- Bracket that carries a caliper's thumb roller and passes its push to the sliding head.
- Datum: x = 0 moving jaw face, y = 0 beam centre line, z = 0 beam back. Beam's lower edge: y = −8.
- Roller: axis at (67.1, −13.5), mid-plane z = 2. Waist 3 mm across and 3.3 mm long, between flanges 12.5 mm across. It must snap in from the beam's side, turn freely, and move up about 0.4 mm so that the thumb's pressure goes into the beam.
- Slider's lower flank: y = −13, up to x = 59; it should locate the bracket.
- Two posts in the housing end at z = 3.5, at (41, −15.7) and (50, −18.6), tapped M1.6 for screws from behind.
- Housing wall: stay above a line from (39, −18) to (50, −23). Nothing behind z = −2.
- The bracket leaves the housing through a gap in its end wall: from x = 57 to 60, stay above y = −16.7.
- 8 N along x, both ways. Coolant.
- Straight-opening mould; 8,000 a year.

A snap fork and a running bearing in one piece call for acetal: springy, slippery and untroubled by coolant. It is moulded as a flat plate with a straight draw.

The plate is 3 mm thick, from z = 0.5 to 3.5, and runs between the roller's flanges with 0.15 mm each side. The fork's slot is 3.2 mm wide with upright walls, so the waist pushes squarely both ways, and it is longer than it is wide, so the roller can float up onto the beam. Its throat is 2.4 mm, 0.6 mm less than the waist. The outer prong is 2 mm wide, and so is the floor under the slot, where 8 N on a lever of 2.8 mm stresses the fork most: about 16 N/mm², a quarter of acetal's yield strength. The throat is rounded with little ledge, so the snap needs a trial.

The screw holes are 2 mm for 1.6 mm screws. That play lets the long flank be pushed against the slider before tightening. A rib 2 mm deep behind the narrow neck, from x = 44 to 60, stiffens it.

The model, in OpenSCAD:

```openscad
/*
Roller support. Its flank is pushed against the slider's edge as its two screws are tightened.

x and y are the brief's; z = 0 here is the plate's back, which sits at z = 0.5 in the brief's datum.
*/

$fn = 96;
eps = 0.01;

SHOULDER = 13;  // half height of the beam's head and of the slider
SLIDER_END = 59;
ROLLER_X = 67.1;
ROLLER_Y = -13.5;
SUPPORT_T = 3;
SUPPORT_SCREWS = [[41, -15.7], [50, -18.6]];
SUPPORT_HOLE = 2;
NECK_Y = -15.8;
RIB_X = [44, 60];  // stiffens the support's neck from behind
RIB_H = 2;
FORK_R = 3.6;
FORK_TOP = -9.5;
FORK_W = 3.2;
FORK_DROP = 0.2;
FORK_LIFT = 0.4;
THROAT_W = 2.4;  // the waist snaps in through the fork's throat
THROAT_Y = -11.5;
MOUTH_W = 3.8;
SUPPORT_DRAFT = 0.5;
DRAFT_OUT = 1;

function unit(v) = v / norm(v);

// The arc that rounds corner p between its neighbours a and b, moved inwards by inset.
function rounded(a, p, b, r, inset) =
    let (
        u = unit(p - a),
        v = unit(b - p),
        turn = atan2(cross(u, v), u * v),
        q = sign(turn) * r,  // negative in an inner corner
        centre = p - u * q * tan(turn / 2) + q * [-u.y, u.x],
        start = atan2(u.y, u.x) - 90,
        steps = ceil(abs(turn) / 360 * $fn)
    )
    [for (k = [0:steps])
        let (angle = start + turn * k / steps)
        centre + (q - inset) * [cos(angle), sin(angle)]];

function outline_points(corners, inset) =
    let (n = len(corners), p = [for (c = corners) [c.x, c.y]])
    [for (i = [0:n - 1])
        each rounded(p[(i + n - 1) % n], p[i], p[(i + 1) % n], corners[i][2], inset)];

// A drafted plate through counterclockwise (x, y, r) corners; r rounds the corner.
module plate(corners, height, taper) {
    bottom = outline_points(corners, 0);
    top = outline_points(corners, height * tan(taper));
    n = len(bottom);
    polyhedron(
        points = [
            for (p = bottom) [p.x, p.y, 0],
            for (p = top) [p.x, p.y, height]
        ],
        faces = [
            [for (i = [0:n - 1]) i],
            [for (i = [n - 1:-1:0]) n + i],
            for (i = [0:n - 1])
                let (j = (i + 1) % n)
                each [[i, n + i, n + j], [i, n + j, j]]
        ]
    );
}

x1 = SUPPORT_SCREWS[0].x;
y1 = SUPPORT_SCREWS[0].y;
x2 = SUPPORT_SCREWS[1].x;
y2 = SUPPORT_SCREWS[1].y;
flank = -SHOULDER;
heel = SLIDER_END + 0.4;
tail = x1 - 2.3;
low = ROLLER_Y - FORK_DROP - FORK_R;

outline = [
    [tail, flank, 0.5],
    [tail, y1 - 1.3, 1.5],
    [x2 - 2, y2 - 2.4, 2],
    [x2 + 2.5, y2 - 2.4, 2],
    [x2 + 5.5, NECK_Y, 2],
    [ROLLER_X - 4.5, NECK_Y, 1],
    [ROLLER_X - 2.5, low, 1],
    [ROLLER_X + FORK_R, low, 3.5],
    [ROLLER_X + FORK_R, FORK_TOP, 1],
    [heel, FORK_TOP, 1],
    [heel, flank, 0.3]
];
rib = [
    [RIB_X[0], flank, 0.5],
    [RIB_X[0], NECK_Y, 0.5],
    [RIB_X[1], NECK_Y, 0.5],
    [RIB_X[1], flank, 0.5]
];

module support() {
    plate(outline, SUPPORT_T, SUPPORT_DRAFT);
    mirror([0, 0, 1]) plate(rib, RIB_H, DRAFT_OUT);
}

// the waist drives both ways on upright walls, and the thumb can press it up between them onto the beam
module waist() {
    hull()
        for (y = [-FORK_DROP, FORK_LIFT])
            translate([ROLLER_X, ROLLER_Y + y]) circle(d = FORK_W);
}

module throat() {
    lip = [
        [THROAT_W / 2, ROLLER_Y],
        [THROAT_W / 2, THROAT_Y],
        [MOUTH_W / 2, FORK_TOP],
        [MOUTH_W / 2, FORK_TOP + eps]
    ];
    translate([ROLLER_X, 0])
        polygon([
            each lip,
            for (i = [len(lip) - 1:-1:0]) [-lip[i].x, lip[i].y]
        ]);
}

module screws() {
    for (p = SUPPORT_SCREWS)
        translate(p) circle(d = SUPPORT_HOLE);
}

difference() {
    support();
    translate([0, 0, -eps])
        linear_extrude(SUPPORT_T + 2 * eps) {
            waist();
            throat();
            screws();
        }
}
```
